The bell is the turning top of a drone's outer-rotor motor. It joins shaft, magnet ring and propeller, and lets the cooling air out.

Depths are below the face that carries the propeller.

- Propeller hub: 28 mm across, with two opposite arms, 18 mm wide, that lie on the face out to 32 mm from the axis. Four M3 screws on a 20 mm circle, reaching 4.5 mm down.
- Steel shaft: 10.03 mm, entering from above. Its 13 mm head stays on the face.
- A spring washer, 10 x 13 mm, bears upward at 6 mm.
- Magnet ring: 65.6 mm bore, 68 mm outside, top at 6.5 mm, bonded on. The magnets inside it begin at 8.5 mm.
- Fixed parts below: a hub 38 mm across, top at 6 mm, and windings from 44 to 59 mm diameter, top at 6.5 mm.
- Loads: 108 N of thrust, 3.6 N m, 6,500 rpm.
- Rain and pesticide reach it.
- 6,000 a year.

Balance at 6,500 rpm calls for a turned piece, with its slots cut on the mill. A pressed-in shaft keeps the bore in tension while pesticide wets it. I choose 6061-T6, which resists stress corrosion better than 7075-T6.

The 10.00 mm bore grips the shaft over 6 mm, and thrust presses the bell up against the shaft's head, so the fit needn't carry it. Round the bore a 28 mm boss, 5 mm thick, holds the four M3 threads. A 13 mm nose meets the spring washer, while the boss stays 1 mm above the fixed hub.

Outside the boss the top is 2 mm thick and clears the windings by 4.5 mm. A thin spigot enters the magnet ring by 1.7 mm and centres it, with 0.06 mm for adhesive.

Eight slots, 8 mm wide, open directly under the top to let hot air out.

The model, in CadQuery:

```python
"""Bell. z points up along the motor's axis; the face that carries the propeller is at z = 39."""

import math
import cadquery as cq

BEARING_BORE = 10
HUB_TOP = 33
STATOR_Z = 15.5
STATOR_H = 15
RING_D = 68
RING_BORE = 65.6
RING_TOP = 32.5
BELL_D, BELL_TOP, BELL_T, BELL_BOSS_D, BELL_NOSE_D, BELL_VENTS, BELL_VENT_W = 69, 39, 2, 28, 13, 8, 8
BELL_GROOVES, BELL_GROOVE_W, BELL_GROOVE_DEPTH = (33.3, 34.9), 0.8, 0.6
BELL_UNDER, BELL_RIM_Z, BELL_INSIDE, BELL_SPIGOT_D = BELL_TOP - BELL_T, STATOR_Z + STATOR_H + 0.3, RING_BORE / 2 - 1.6, RING_BORE - 0.06
PROP_PCD = 20
PROP_SCREWS = [(PROP_PCD / 2 * math.cos(math.radians(a)), PROP_PCD / 2 * math.sin(math.radians(a))) for a in range(45, 360, 90)]


def turned(points):
    """Half section (r, z) of a round piece."""
    return cq.Workplane("XZ").polyline(points).close()


skirt, spigot, nose = RING_D / 2, BELL_SPIGOT_D / 2, BELL_NOSE_D / 2
grooves = [(skirt - r * BELL_GROOVE_DEPTH, z + h * BELL_GROOVE_W) for z in BELL_GROOVES for r, h in ((0, 0), (1, 0), (1, 1), (0, 1))]
bell = turned([(BEARING_BORE / 2, HUB_TOP), (nose, HUB_TOP), (nose, HUB_TOP + 1), (BELL_BOSS_D / 2, HUB_TOP + 1), (BELL_BOSS_D / 2, BELL_UNDER), (BELL_INSIDE, BELL_UNDER), (BELL_INSIDE, BELL_RIM_Z),
               (spigot, BELL_RIM_Z), (spigot, RING_TOP), (skirt, RING_TOP), *grooves, (skirt, BELL_UNDER), (BELL_D / 2, BELL_UNDER), (BELL_D / 2, BELL_TOP - 0.5), (BELL_D / 2 - 0.5, BELL_TOP),
               (BEARING_BORE / 2, BELL_TOP)]).revolve(360, (0, 0, 0), (0, 1, 0))

# the cooling air leaves here
vents = (
    cq.Workplane("XY", origin=(0, 0, BELL_UNDER))
    .polarArray(skirt - 1, 180 / BELL_VENTS, 360, BELL_VENTS)
    .rect(8, BELL_VENT_W)
    .extrude(-10)
)
screws = cq.Workplane("XY").pushPoints(PROP_SCREWS).circle(1.5).extrude(2 * BELL_TOP)  # M3

result = bell.cut(vents).cut(screws)
```
